- Job: keep twelve liquids apart, 20 mL each, for pipetting; no spill at 5 degrees of tilt.
- Datum: bench plane and one corner of the foot.
- Nest: foot 127.76 x 85.48 mm (±0.25), corners R3.18, 2.41 mm high, clip ledge at least 1.27 mm.
- Tips: columns at x = 14.38 mm, then every 9 mm; eight tips from y = 11.24 to 74.24 mm, 6.5 mm across at the brim. The nest allows 0.46 mm of shift.
- At most 0.2 mL may remain with tips 1 mm above the bottom.
- Top takes a lid made for 124 x 82 mm, or a 0.1 mm sealing foil; trays stack with foil on.
- Gripper: 20 N on the long sides, at worst 26 N.
- Room: 50 mm high.
- -80 °C to 121 °C (autoclaved empty); ethanol, bleach.
- 200,000 a year, thrown away after use.

Twelve leak-free channels at this volume call for one injection moulding. Medical polypropylene stands 121 °C, ethanol and bleach.

Mouths of 8.3 x 71.4 mm clear the tips with nest shift and leave 0.7 mm dividers. Draft of 0.5 degree thickens these to 1.4 mm at the root. At 44.5 mm high, each channel holds 22.6 mL, so 20 mL has 4.5 mm of headroom; 5 degrees of tilt needs 3.1 mm.

A 3 mm deep V floor keeps 0.11 mL under the tips; a flat one would keep 0.54 mL. Its underside follows the V to hold the wall near 1 mm.

The channels hang inside a 1.2 mm skirt that takes lid and gripper. Ribs carry the squeeze to the dividers. The wide corner bays give most and need testing.

The brim stands 0.3 mm above the deck for the foil. A 1.4 mm recess in the foot rests on the deck below, and the floor clears that brim by 0.3 mm.

CAD program (build123d, mm):

```python
"""Reservoir. Origin on the bench plane at the middle of the foot, Z up; the brief's corner is at X -63.88, Y -42.74."""

from math import radians, tan
from build123d import *

HEIGHT = 44.5
WALL = 1.0  # deck, floor and long basin walls
DRAFT = 0.5
EDGE_R = 0.5
ROOT_R = 0.25  # at rib roots and inside corners
LENGTH, WIDTH, CORNER_R = 127.76, 85.48, 3.18
FLANGE_H = 2.41
LEDGE = 1.4
RECESS_H = 1.4  # takes the deck of the next reservoir in a stack with a lid's play
SKIRT_L, SKIRT_W, SKIRT_R = LENGTH - 2 * LEDGE, WIDTH - 2 * LEDGE, 2.0
DECK_R = 0.3
SKIRT_WALL = 1.2  # bears a gripper's squeeze in the wide corner bays
KEY = 6.0  # chamfer at the end with trough 1
BAND_Z, BAND_STEP = 32.5, 0.1
LIP_H = 0.3  # sealing lip round the troughs
DECK_Z = HEIGHT - LIP_H
CEILING_Z = DECK_Z - WALL
TROUGHS, PITCH = 12, 9.0
MOUTH_W, MOUTH_L, TROUGH_R = 8.3, 71.4, 0.5
LEAD_IN, LEAD_ANGLE = 0.5, 15  # depth and slope; a flat sealing land stays on each divider
FLARE = LEAD_IN * tan(radians(LEAD_ANGLE))
END_WALL = 1.2
BASIN_L, BASIN_W = (TROUGHS - 1) * PITCH + MOUTH_W + 2 * END_WALL, MOUTH_L + 2 * WALL
BASIN_Z, BASIN_R = 5.0, 1.0
FILM_GAP = 0.3  # in a stack the keels clear the lip below and its sealing film
KEEL_Z = RECESS_H + LIP_H + FILM_GAP
FLOOR_Z, VEE_DEPTH = BASIN_Z + WALL, BASIN_Z - KEEL_Z
VEE_ANGLE, RAMP_ANGLE = 50, 35  # sides and ends, from upright: the groove takes eight tips with a nest's play
GATE_PAD_D, GATE_PAD_Z, GATE_PAD_DRAFT = 5.0, 3.5, 5  # under the middle divider, sunk between two keels
DIMPLE_D, DIMPLE_ANGLE = 4.0, 118  # in the gate pad, where the sprue is taken off
DIMPLE_H = DIMPLE_D / 2 / tan(radians(DIMPLE_ANGLE / 2))
SIDE_RIBS, END_RIBS = 5, 7
RIB_EDGE = 0.4  # at the tail's foot; the draft brings it to the skirt's thickness at the deck
TAIL, TAIL_R = 1.3, 1.0
SHORT_RIBS = 3  # the middle end ribs have no tail
ON_PLANE = (Align.CENTER, Align.CENTER, Align.MIN)
UNDER_PLANE = (Align.CENTER, Align.CENTER, Align.MAX)


def upright(shapes):
    """The faces that run along the mould's pull."""
    return shapes.filter_by(lambda face: abs(face.normal_at().Z) < 0.1)


def inside_corners(z):
    """The concave edges of the part in hand that lie at height z."""
    return edges().filter_by_position(Axis.Z, z - 0.01, z + 0.01).filter_by(lambda edge: edge.is_interior)


def skirt_outline(z, inset=0.0):
    """The drafted skirt at height z, inset from its outer face."""
    with BuildSketch() as outline:
        Rectangle(SKIRT_L, SKIRT_W)
        chamfer(vertices().sort_by(Axis((0, 0, 0), (1, 1, 0)))[0], KEY)
        fillet(vertices(), SKIRT_R)
        if step := inset + (z - FLANGE_H) * tan(radians(DRAFT)):
            offset(amount=-step)
    return outline.sketch


def hanging(shape, z):
    """A shape that was drawn upward from its base, turned over to hang from height z."""
    return Location((0, 0, z), (180, 0, 0)) * shape


def vee(width, length):
    """A V with ramps at its ends, standing on its wide face."""
    with BuildPart() as ridge:
        Box(width, length, VEE_DEPTH, align=ON_PLANE)
        draft(faces().filter_by(Axis.X), Plane.XY, VEE_ANGLE)
        draft(faces().filter_by(Axis.Y), Plane.XY, RAMP_ANGLE)
    return ridge.part


def trough_room():
    """The inside of one trough."""
    narrowing = 2 * (HEIGHT - FLOOR_Z) * tan(radians(DRAFT))
    groove = vee(MOUTH_W - narrowing, MOUTH_L - narrowing)
    with BuildPart() as room:
        with BuildSketch():
            Rectangle(MOUTH_W, MOUTH_L)
        extrude(amount=HEIGHT - FLOOR_Z, taper=DRAFT)
        with Locations((0, 0, HEIGHT - FLOOR_Z)):
            add(groove)
        fillet(edges() - edges().group_by(Axis.Z)[0], TROUGH_R)
        with BuildSketch():
            RectangleRounded(MOUTH_W + 2 * FLARE, MOUTH_L + 2 * FLARE, TROUGH_R + FLARE)
        extrude(amount=2 * LEAD_IN, taper=LEAD_ANGLE)
    return hanging(room.part, HEIGHT)


def basin_block():
    """The outside of the basin, with a keel under each V groove, and the gate pad."""
    keel = vee(MOUTH_W, MOUTH_L)
    underside = Plane.XY.offset(CEILING_Z - BASIN_Z)
    with BuildPart() as basin:
        with BuildSketch():
            RectangleRounded(BASIN_L, BASIN_W, BASIN_R)
        extrude(amount=CEILING_Z - BASIN_Z, taper=DRAFT)
        with Locations(underside), GridLocations(PITCH, 0, TROUGHS, 1):
            add(keel)
        fillet(edges().group_by(Axis.Z)[-1] + inside_corners(CEILING_Z - BASIN_Z), EDGE_R)
        with BuildSketch(underside):
            Circle(GATE_PAD_D / 2)
        extrude(amount=BASIN_Z - GATE_PAD_Z, taper=GATE_PAD_DRAFT)
        with Locations((0, 0, CEILING_Z - GATE_PAD_Z)):
            Cone(0, DIMPLE_D / 2, DIMPLE_H, align=UNDER_PLANE, mode=Mode.SUBTRACT)
    return hanging(basin.part, CEILING_Z)


def rib_grid():
    """Side and end ribs, with the tails that run down the skirt."""
    with BuildPart() as ribs:
        with BuildSketch(Plane.XY.offset(RECESS_H)):
            with GridLocations(2 * PITCH, 0, SIDE_RIBS, 1):
                Rectangle(RIB_EDGE, WIDTH)
            with GridLocations(0, PITCH, 1, END_RIBS):
                Rectangle(LENGTH, RIB_EDGE)
        extrude(amount=CEILING_Z - RECESS_H)
        draft(upright(faces()), Plane.XY.offset(RECESS_H), -DRAFT)
        with BuildPart(mode=Mode.SUBTRACT):
            with BuildSketch():
                Rectangle(SKIRT_L - 2 * (SKIRT_WALL + TAIL), SKIRT_W - 2 * (SKIRT_WALL + TAIL))
            extrude(amount=BASIN_Z, taper=DRAFT)
            fillet(edges().group_by(Axis.Z)[-1], TAIL_R)
            Box(LENGTH, SHORT_RIBS * PITCH, BASIN_Z, align=ON_PLANE)
    return ribs.part


def underside_room():
    """The stacking recess, and the dry pockets between skirt, basin and ribs."""
    with BuildPart() as room:
        with BuildSketch():
            RectangleRounded(SKIRT_L, SKIRT_W, CORNER_R - LEDGE)
        extrude(amount=RECESS_H, taper=DRAFT)
        fillet(edges().group_by(Axis.Z)[-1], ROOT_R)
        with BuildSketch(Plane.XY.offset(RECESS_H)):
            add(skirt_outline(RECESS_H, SKIRT_WALL))
        extrude(amount=CEILING_Z - RECESS_H, taper=DRAFT)
        add([basin_block(), rib_grid()], mode=Mode.SUBTRACT)
        pocket_edges = edges().filter_by(lambda edge: edge.center().Z > FLOOR_Z)
        fillet(pocket_edges, ROOT_R)
    return room.part


trough, underside = trough_room(), underside_room()
with BuildPart() as reservoir:
    # Flange
    with BuildSketch():
        RectangleRounded(LENGTH, WIDTH, CORNER_R)
    extrude(amount=FLANGE_H, taper=DRAFT)
    fillet(edges().group_by(Axis.Z)[-1], EDGE_R)

    # Skirt and writing band
    with BuildSketch(Plane.XY.offset(FLANGE_H)):
        add(skirt_outline(FLANGE_H))
    extrude(amount=BAND_Z - FLANGE_H, taper=DRAFT)
    fillet(inside_corners(FLANGE_H), ROOT_R)
    with BuildSketch(Plane.XY.offset(BAND_Z)):
        add(skirt_outline(BAND_Z, BAND_STEP))
    extrude(amount=DECK_Z - BAND_Z, taper=DRAFT)
    fillet(edges().group_by(Axis.Z)[-1], DECK_R)

    # Sealing lip
    with BuildSketch(Plane.XY.offset(DECK_Z)):
        RectangleRounded(BASIN_L, BASIN_W, BASIN_R)
    extrude(amount=LIP_H, taper=DRAFT)
    fillet(edges().group_by(Axis.Z)[-1], ROOT_R)

    # Underside and troughs
    add(underside, mode=Mode.SUBTRACT)
    with GridLocations(PITCH, 0, TROUGHS, 1):
        add(trough, mode=Mode.SUBTRACT)

result = reservoir.part
```
